We need 2,000 cams a year for the calibration drive of a precision balance. Half a turn lowers a lifter, which leaves a weight on the weighing lever; the next half turn raises it.

Distances run along the shaft from the motor's face.

- Shaft: 3 mm, ending at 10 mm, with a flat 1 mm from its axis. Screw heads beside it reach 3.1 mm.
- Lifter: a blade of nylon with 30% glass fibre, from 9 to 12 mm, 8.25 mm above the axis when raised. It presses with 14 N, 40 mm from the lifter's pivot; the weight lies 64 mm from it. The weight settles after 2 mm, and the lifter should sink about 2 mm further.
- Steel support wall: 14 to 15.5 mm, hole 17.2 mm. The cam is inserted through it.
- Infrared light barrier: slot from 25.8 to 30.7 mm, beam 12 mm below the axis, body top 10 mm below. It must signal just before both end positions.

The shaft turns anticlockwise, seen from its free end. No lubricant.

The weight's end of the lifter must sink 4 mm, so the blade needs 4 x 40 / 64 = 2.5 mm. An eccentric with a throw of 1.25 mm gives that. Its lobe is about 14 mm across, which puts the top at the blade's height.

Lobe, journal and flag are one moulding in acetal, which slides dry on steel and nylon. The blade's glass fibres are harder on it, but a turn slides the lobe only 44 mm under at most 14 N, or 0.6 N·m. Even at a poor 0.0001 mm³ per N·m, 10,000 turns take 0.6 mm³ off a track of 130 mm², which is 0.005 mm. The journal, about 17 mm across, runs in the support wall and relieves the motor's shaft. The lobe reaches 8.3 mm from the axis and so stays within the journal's outline. That lets it pass the 17.2 mm hole and leave a plain two-plate mould. Both are hollow, with walls near 1.8 mm.

The flag is a half disc of 15 mm radius and 1.5 mm thickness, black so that it stops infrared. Its edges cross the beam 20° before top and bottom, which gives the motor room to run out. Those 20° change the lift by only 0.08 mm.

The hub's flatted bore is 0.04 mm tight on the radius, so it grips the shaft.

The model, in CadQuery:

```python
"""Cam. An eccentric on the motor's flatted 3 mm shaft; a journal that runs in the bracket beside it; and a half-round flag whose edges pass the light barrier near up and down.

Z runs along the shaft from the lobe's end, which stands 4 mm from the motor's face. Y points up while the lifter is raised.
"""

from math import radians, sqrt, tan
import cadquery as cq

CAM_D = 14
CAM_THROW = 1.25
CAM_L = 25
LOBE_L = 9
JOURNAL_D = 17
FLAG_R, FLAG_T, FLAG_LAG = 15, 1.5, 20


def post(place, tip_d, z0, z1, draft):
    x, y = place
    root_d = tip_d + 2 * abs(z1 - z0) * tan(radians(draft))
    cone = cq.Solid.makeCone(
        root_d / 2, tip_d / 2, abs(z1 - z0), cq.Vector(x, y, z0), cq.Vector(0, 0, z1 - z0)
    )
    return cq.Workplane(obj=cone)


# Carbon black makes the flag opaque to infrared
flag = (
    cq.Workplane("XY")
    .workplane(offset=CAM_L - FLAG_T)
    .moveTo(0, -FLAG_R)
    .threePointArc((FLAG_R, 0), (0, FLAG_R))
    .close()
    .extrude(FLAG_T)
    .rotate((0, 0, 0), (0, 0, 1), FLAG_LAG)
)

flat_x = sqrt(1.46**2 - 0.96**2)
shaft = (
    cq.Workplane("XY")
    .moveTo(-flat_x, 0.96)
    .threePointArc((0, -1.46), (flat_x, 0.96))
    .close()
    .extrude(6)
)

cam = (
    post((0, CAM_THROW), CAM_D - 0.15, LOBE_L, 0, 0.55)
    .union(post((0, 0), JOURNAL_D - 0.04, CAM_L, LOBE_L, 0.55))
    .union(flag)
    .cut(post((0, 0), JOURNAL_D - 3.6, CAM_L, LOBE_L + 2, 0.55))
    .cut(post((0, CAM_THROW), CAM_D - 3.6, LOBE_L + 2, 2, 0.55))
    .union(post((0, 0), 5.4, 2, 6, 1))
    .cut(shaft)
)

result = cam
```
